This cover closes a cryocooler's valve chamber. Positions are from the drive block's face, plus outward.

The block's bore is 66 mm to -20.5, then 64 mm to a bearing at -29, with a 71 mm O-ring pocket round its mouth. Cylinder gas, up to 27 bar, enters underneath near -14. Four M5 threads lie on an 86 mm circle.

Inside, a 42 mm disc turns against a seat at -24, 34 mm across to -6 and 25 mm to +17, with 1 mm float. Its 12 mm port faces down at -10.5, with a 4 mm locking pin opposite.

Supply (22 bar) arrives on the axis at +24 through a block on four M4 screws. Its 12 mm pipe bends at 24 mm radius, centred at +10, 39 mm off axis.

An M6 relief valve must always reach cylinder gas. The cover comes off every 18 months. Yearly: 300.

Cylinder gas, supply and crank space all meet in this part, so the passages shape it. It is turned from 304 bar, then milled and drilled.

A gallery 15 mm wide runs round the spigot and collects the cylinder's gas. A 12 mm drilling leads it to the seat. The relief port is drilled into the same gallery, so it works wherever the valve has stopped. An O-ring near the spigot's tip keeps this gas from the crank space.

The seat slides in a stepped bore of 34 and 25 mm, with its floor at +18 for the 1 mm of float.

At 27 bar over the 71 mm seal, each M5 screw carries 2.7 × 3,959 / 4 = 2.7 kN, or 188 MPa against a yield of 450.

A notch in the rim raises the clearance to the pipe's bend from about 1 to 3 mm. Two M5 jacking threads push the cover off against its O-rings.

The model, in FreeCAD:

```python
"""Valve cover."""

import FreeCAD as App
import Part
from FreeCAD import Vector
from math import cos, radians, sin, tan


def polar(r, *angles):
    return [(r * cos(radians(a)), r * sin(radians(a))) for a in angles]


PITCH = {3: 0.5, 4: 0.7, 5: 0.8, 6: 1, 8: 1.25, 12: 1.75}
CLEAR = {3: 3.4, 4: 4.5, 5: 5.5, 6: 6.6, 8: 9, 12: 13}
valve_bearing = (35, 62, 14)
gland_w, gland_h = 3.4, 2  # radial groove for a 2.5 cord
spigot_play, press_grip, lead_l, edge = 0.08, 0.02, 1.5, 0.5
lead_h = lead_l * tan(radians(30))  # lead-in for O-rings
gas_d = 9
feed_d = 12
block_w = 108
side = block_w / 2
valve_bearing_x = -11
cover_bore = 64
mouth_d = 66
disc_x = valve_bearing_x - valve_bearing[2]
disc_t = 5
seat_x = disc_x - disc_t
seat_d = 34
seat_head_l = 18
stem_d = 25
seat_l = 41
seat_port = 13.5
spring_l = 20
spring_pocket_l = 19
seat_float = spring_l - spring_pocket_l
lock_pin_d = 4
cover_d = 98
cover_t = 24
cover_screws = polar(43, 45, 135, 225, 315)
notch_d, notch_y, notch_l = 20, 53, 10
cover_tip = -side - disc_x + 0.3  # along the cover's axis, from the block's face; clear of the bearing
cover_room_d, cover_room_end, cover_groove = 50, -side - seat_x + 1, -24.7
gallery_d, gallery = 50, (-19, -4)
jack_holes, jack_tap = polar(43, 90, 270), 10  # M5, to push the cover off
cylinder_relief_at, relief_tap = (-28, 0), 10  # for cold gas that a stopped valve shuts in
cover_port = -side - seat_x + seat_port
cover_step = -side - seat_x + seat_head_l + seat_float + edge
cover_floor = -side - seat_x + seat_l + seat_float
inlet_front = 30
inlet_back = 18
inlet_screws, inlet_tap = [(u, v) for u in (inlet_front - 6, 6 - inlet_back) for v in (-18, 18)], 7.5
relief_seal_d = 10
relief_seal_h = 1.15


def spigot(bore, root, tip, *grooves):
    """A spigot with a lead-in and O-ring grooves."""
    r = (bore - spigot_play) / 2
    points = [(r, root)]
    for z in grooves:
        z0, z1 = z - gland_w / 2, z + gland_w / 2
        points += [(r, z1), (bore / 2 - gland_h, z1), (bore / 2 - gland_h, z0), (r, z0)]
    return points + [(r, tip + lead_l), (r - lead_h, tip)]


def seal_bore(d, mouth, floor):
    return [(d / 2 + lead_h, mouth), (d / 2, mouth + lead_l), (d / 2, floor)]


def drilled(d, depth, at):
    return Part.makeCylinder(d / 2, depth, Vector(at[0], at[1], cover_t), Vector(0, 0, -1))


def tapped(size, depth, at):
    return [
        drilled(size, depth, at),
        drilled(round(size - PITCH[size], 1), depth + 1.6 * PITCH[size], at),
    ]


# half section, as (radius, z)
mouth_r = (mouth_d - spigot_play) / 2
section = [
    (gas_d / 2, cover_t),
    (cover_d / 2 - edge, cover_t),
    (cover_d / 2, cover_t - edge),
    (cover_d / 2, 0),
    (mouth_r, 0),
    (mouth_r, gallery[1] + edge),
    (mouth_r - edge, gallery[1]),
    (gallery_d / 2, gallery[1]),
    (gallery_d / 2, gallery[0]),
]
section += spigot(cover_bore, gallery[0], cover_tip, cover_groove)
section += [(cover_room_d / 2, cover_tip), (cover_room_d / 2, cover_room_end)]
section += seal_bore(seat_d, cover_room_end, cover_step)
section += seal_bore(stem_d, cover_step, cover_floor)
section += [(gas_d / 2, cover_floor)]

outline = Part.makePolygon([Vector(r, 0, z) for r, z in section + section[:1]])
cover = Part.Face(outline).revolve(Vector(0, 0, 0), Vector(0, 0, 1), 360)

# cross holes, from the axis into the gallery
port = Vector(0, 0, cover_port)
holes = [
    Part.makeCylinder(feed_d / 2, gallery_d / 2 + 1, port, Vector(0, -1, 0)),
    Part.makeCylinder((lock_pin_d - press_grip) / 2, gallery_d / 2 + 1, port, Vector(0, 1, 0)),
]

# from the top
holes.append(drilled(notch_d, notch_l, (notch_y, 0)))
for at in inlet_screws:
    holes += tapped(4, inlet_tap, at)
for at in jack_holes:
    holes += [drilled(CLEAR[5], cover_t - jack_tap, at), drilled(5, cover_t, at)]
holes += [
    drilled(relief_seal_d, relief_seal_h, cylinder_relief_at),
    drilled(6, relief_tap, cylinder_relief_at),
    drilled(6 - PITCH[6], cover_t - gallery[1], cylinder_relief_at),
]
for at in cover_screws:
    holes.append(drilled(CLEAR[5], cover_t, at))

for hole in holes:
    cover = cover.cut(hole)

result = cover
Part.show(result)
```
